Each finger of our gesture hand swings sideways and bends at one point. Please design the cross piece between palm and finger; we build forty a year.

The datum is where the two axes cross: x across the finger, y toward the back of the hand, z toward the fingertip. All pins are 1.5 mm.

- Palm: a circuit board's face at y −6.4 and a post from y 4.6 back, each with a pin along y. The post's top is rounded 2.2 mm about its pin. The front pin turns in the board, the rear one is fixed in the post.
- Finger: two cheeks 7.6 mm apart, with a pin along x fixed in them. Above the block the finger has a flat floor at z 6.8. Wires pass through a 2.4 mm notch in the middle of its back.
- Bending goes 90° toward the palm and must end 2° behind straight, under 830 mN m.
- Sideways swing must end at ±15° on two palm faces. Each slopes 15°, passes 1.5 mm from the y axis, and spans z −7.3 to −10 and y −1 to 5; the load is 72 N. Below z −10 there is solid palm, and behind y 2.2 it already begins at z −8.6.

Three pin bores and two stops have to share a few millimetres, and the stops take knocks. Sintered PA12 is tough enough and also runs on steel pins. The bores are drilled after printing.

The body is 7.2 mm wide, which leaves 0.2 mm beside each cheek, and it keeps 0.2 mm from board and post. The front pin is pressed into a 4.2 mm deep bore and the rear pin turns in one of 3 mm, so neither reaches the cross pin.

A heel reaches back to y 7, with its top sloped by 2°, so the finger's floor lands flat on both sides of the wire notch. At a lever of about 5.5 mm, the 830 mN m put 150 N on it.

Below hangs a keel, 3 mm wide to suit the sloped faces and 3.8 mm deep. It ends at z −9.6 and reaches back to y 1.9, clear of the palm. At full swing the sloped faces touch only its last 1.6 mm, so the 72 N acts about 2.28 mm from its root: 164 N mm over 5.7 mm³ is 29 MPa, about 60% of what the nylon bears.

CAD program (OpenSCAD, mm):

```openscad
// Knuckle block.

$fn = 96;

PIN = 1.5;
UNDER = 0.01;  // bores are printed with stock and then drilled; they are drawn with only this much of it
PLAY = 0.2;  // between faces that pass each other
LEAD_IN = 0.3;
PANEL_T = 3.0;
BOARD_T = 1.6;
BOARD_BACK = PANEL_T + BOARD_T;
KNUCKLE_Y = 11.0;
BACK_STOP = 2;  // the finger's floor meets the heel so far past straight
BLOCK_W = 7.2;
BLOCK_BACK = 4.4;
BLOCK_TOP = 4.3;
BLOCK_FOOT = 6.5;
BLOCK_FRONT = KNUCKLE_Y - BOARD_BACK - PLAY;
WINDOW_TOP = 6.8;
BLOCK_HEEL = [4.0, 7.0, 2.8];
KEEL_W = 3.0;  // under the block: it ends the sideways swing between the palm's two sloped faces
KEEL_HALF = 1.9;
KEEL_L = 9.6;
CHAMFER = 0.5;
eps = 0.01;

y0 = BLOCK_HEEL[0];
y1 = BLOCK_HEEL[1];
underside = BLOCK_HEEL[2];

function stop(y) = [y, (WINDOW_TOP - y * sin(BACK_STOP)) / cos(BACK_STOP)];

// side view, counterclockwise, as [y, z]
body = [
    [-BLOCK_FRONT + 1.6, BLOCK_TOP],
    [-BLOCK_FRONT, 2.2],
    [-BLOCK_FRONT, -BLOCK_FOOT],
    [0, -BLOCK_FOOT],
    [BLOCK_BACK, -2.5]
];
heel = [
    [BLOCK_BACK, underside],
    [y1, underside],
    stop(y1),
    stop(y0),
    [2, BLOCK_TOP]
];
corners = concat(body, heel);
radii = concat([for (p = body) 1.2], [for (p = heel) 0.6]);

// Outward normal of the edge from a to b.
function normal(a, b) = [b[1] - a[1], a[0] - b[0]] / norm(b - a);

// Arc at corner p between its neighbours a and b, with the outline moved in by inset.
function arc(a, p, b, r, inset) =
    let (
        n1 = normal(a, p),
        n2 = normal(p, b),
        turn = atan2(cross(n1, n2), n1 * n2),
        start = atan2(n1[1], n1[0]),
        signed_r = sign(turn) * r,  // negative in an inner corner
        centre = p - signed_r * (n1 + n2) / (1 + n1 * n2),
        steps = ceil($fn * abs(turn) / 360)
    )
    [for (i = [0:steps])
        let (t = start + turn * i / steps)
        centre + (signed_r - inset) * [cos(t), sin(t)]];

function outline(inset) =
    let (n = len(corners))
    [for (i = [0:n - 1])
        each arc(corners[(i + n - 1) % n], corners[i], corners[(i + 1) % n], radii[i], inset)];

// The outline extruded along x, with both ends chamfered.
module chamfered_block() {
    full = outline(0);
    end = outline(CHAMFER);
    n = len(full);
    x = BLOCK_W / 2;
    polyhedron(
        points = concat(
            [for (p = end) [-x, p[0], p[1]]],
            [for (p = full) [-x + CHAMFER, p[0], p[1]]],
            [for (p = full) [x - CHAMFER, p[0], p[1]]],
            [for (p = end) [x, p[0], p[1]]]
        ),
        faces = concat(
            [[for (i = [0:n - 1]) i]],
            [for (k = [0:2], i = [0:n - 1])
                let (
                    j = (i + 1) % n,
                    a = k * n + i,
                    b = (k + 1) * n + i,
                    c = (k + 1) * n + j,
                    d = k * n + j
                )
                each [[a, b, c], [a, c, d]]],
            [[for (i = [n - 1:-1:0]) 3 * n + i]]
        ),
        convexity = 4
    );
}

module slab(x0, x1, y0, y1, z0, z1) {
    translate([x0, y0, z0])
        cube([x1 - x0, y1 - y0, z1 - z0]);
}

// A hole for a drill or reamer of size d, up along z, with a lead-in chamfer at its mouth.
module bore(d, depth, lead = LEAD_IN) {
    r = (d - UNDER) / 2;
    rotate_extrude()
        polygon([
            [0, -eps],
            [r + lead + eps, -eps],
            [r, lead],
            [r, depth],
            [0, depth]
        ]);
}

difference() {
    union() {
        chamfered_block();
        slab(-KEEL_W / 2, KEEL_W / 2, -KEEL_HALF, KEEL_HALF, -KEEL_L, 0);
    }
    translate([BLOCK_W / 2, 0, 0])
        rotate([0, -90, 0])
            bore(PIN, BLOCK_W + eps);
    // the front pin is pressed in here and turns in the board
    translate([0, -BLOCK_FRONT, 0])
        rotate([-90, 0, 0])
            bore(PIN, 4.2);
    // the rear pin is fixed in the post and turns in here
    translate([0, BLOCK_BACK, 0])
        rotate([90, 0, 0])
            bore(PIN, 3.0);
}
```
